An 11 mm carbon tube carries the tail of a model aeroplane and has to come off for transport without tools. It slides into a fixed socket, and a hand-turned collar on an M16 × 1 thread locks it. What is missing is the piece between collar and tube.

Take the socket's end face as datum, measuring aft. The socket is 14.2 mm outside and 11.1 inside, opening to 11.9 at its mouth. Inside the collar, when tight, is a plain 15 mm bore up to 2.5 mm, then a cone narrowing from 13.46 mm there to 12.38 at the collar's mouth, 7.5 mm from the datum.

Pins in the socket already stop the tube turning. This piece must hold it against a 20 N pull, with the collar tightened by fingers to about 0.3 N m, and must let go when the collar is loosened. The tube must not be scored. It works in damp grass, from −5 to 40 °C. Yearly need: 20,000.

A slit cone does this: the collar pushes it against the socket's end and squeezes it onto the tube. It tapers from 14 to 12.6 mm over 6.5 mm, so it matches the collar's cone and stays inside its mouth.

Nylon is soft enough not to score carbon, and springs open again. At this number it is injection moulded, parted at the wide end.

One slit, about 1.7 mm wide, runs the full length, so the ring closes without having to stretch. The bore is 10.92 mm, slightly under the tube, so it grips from the first turn. A small bevel at the narrow end leads the tube in.

The cone's half angle is 6°, so each newton of thrust presses it with 1 / sin 6° = 9.6 N. With a friction of 0.2 and a mean radius of 6.5 mm, turning the collar on it then takes 0.2 × 9.6 × 6.5 = 12.5 N mm, and the thread about 2 more. Finger torque thus gives roughly 300 / 14.5 = 20.7 N of thrust, 20.7 × 9.6 ≈ 200 N of squeeze and 0.2 × 200 = 40 N of grip, twice the pull. Damp grip, and release from so slim a cone, need testing.

The part in build123d (millimetres):

```python
"""Collet. A slit cone that the collar squeezes onto the boom; z runs aft."""

from math import radians, tan
from build123d import *

BOOM_D = 11
COLLET = (14, 12.6, 6.5)
CUT = Mode.SUBTRACT


def sketch(points, radius=0):
    """A flat face through the points; a third number is that corner's own radius."""
    with BuildSketch() as face:
        Polygon(*[p[:2] for p in points], align=None)
        for p in points:
            if r := (p[2] if len(p) > 2 else radius):
                fillet(face.vertices().sort_by_distance((p[0], p[1], 0))[0], r)
    return face.face()


def oblong(u0, u1, v0, v1):
    return [(u0, v0), (u1, v0), (u1, v1), (u0, v1)]


def pad(face, start, end, plane=Plane.XY, draft=0, mode=Mode.ADD):
    """Extrudes a sketch between two offsets of a plane; draft narrows it toward the end."""
    if not draft:
        return extrude(plane.offset(start) * face, abs(end - start), dir=plane.z_dir * (end - start), mode=mode)
    rim = face.outer_wire()
    far = rim.offset_2d(-abs(end - start) * tan(radians(draft)), kind=Kind.INTERSECTION)
    return loft([plane.offset(start) * face, plane.offset(end) * Face(far)], ruled=True, mode=mode)


def pocket(face, start, end, plane=Plane.XY, draft=0):
    return pad(face, start, end, plane, draft, CUT)


wide, narrow, length = COLLET
grip = BOOM_D / 2 - 0.04
with BuildPart() as collet:
    with BuildSketch(Plane.XZ):
        add(sketch([(grip, 0), (wide / 2, 0), (narrow / 2, length), (grip + 0.3, length), (grip, length - 0.5)]))
    revolve(axis=Axis.Z)
    pocket(sketch(oblong(-0.9, 0.9, 1, wide)), length + 1, -1, draft=0.6)

result = collet.part
```
